Small free-running wheels carry a toy car, each on its own pin in a plastic fork, and with four to a car that makes 800,000 pins a year. From the middle of the wheel, the fork's two cheeks are centred 2.3 mm to either side and are about 1.15 mm thick, with 0.98 mm holes; the wheel between them is 3 mm wide with a 1.2 mm bore and must spin easily, since little force pushes the car. The pin is pushed in by hand tool from one side, must not work out, and takes 10 N at the wheel when the car is dropped.

The 0.98 mm holes ask for a 1 mm pin, which is a light press in the cheeks and leaves 0.2 mm of play in the wheel. If the 10 N acted at the very middle, half of it at 2.3 mm would give 11.5 N mm, or 117 MPa in a 1 mm pin. Stainless 304 stands that, and it will not rust and drag in the wheel.

At this number the pin is cold headed from wire. The head is 1.8 mm across and 0.4 mm high, and stops against the outside of one cheek. From there 6 mm of shank reaches about 0.2 mm past the far cheek, so both holes are filled.

The tip narrows to 0.7 mm over the last 0.3 mm, so that it finds both holes and the wheel's bore. A knurl rolled under the head bites into the first cheek and keeps the pin from turning or creeping out. A plain pin would have only its light press to hold it, 0.01 mm a side. So the knurl covers the first 1.2 mm under the head and is 1.08 mm across its crests, which bite 0.05 mm into the wall of the hole and end 0.2 mm short of the wheel. Its 20 grooves go down to 0.92 mm across, and the metal rolled out of them makes the crests.

CAD program (CadQuery, mm):

```python
"""Axle, along z. The underside of its head is at z = 0, 2.9 mm from the wheel's middle, and the shank points to -z. A knurl under the head bites into the first cheek."""

import cadquery as cq

AXLE_D = 1
AXLE_L = 6
AXLE_HEAD_D = 1.8
AXLE_HEAD_H = 0.4
AXLE_KNURL = 1.2  # length of the knurl; it ends short of the wheel
KNURL_D = 1.08  # across the crests, for a hole of 0.98
KNURL_GROOVES = 20


def pin_profile(d, length, head_d):
    r, head = d / 2, head_d / 2
    return [(0, -length), (r - 0.15, -length), (r, 0.3 - length), (r, 0), (head, 0), (head, AXLE_HEAD_H - 0.15), (head - 0.15, AXLE_HEAD_H), (0, AXLE_HEAD_H)]


d = AXLE_D
length = AXLE_L
head_d = AXLE_HEAD_D

pin = cq.Workplane("XZ").polyline(pin_profile(d, length, head_d)).close().revolve(360, (0, 0, 0), (0, 1, 0))
knurl = cq.Workplane("XY").circle(KNURL_D / 2).extrude(-AXLE_KNURL)

diagonal = 2 * (KNURL_D - AXLE_D)  # a square on its corner cuts a groove of 90 degrees, as far below the shank as the crests stand above it
grooves = (
    cq.Workplane("XY")
    .polarArray(KNURL_D / 2, 0, 360, KNURL_GROOVES)
    .polygon(4, diagonal)
    .extrude(-AXLE_KNURL)
)

result = pin.union(knurl).cut(grooves)
```
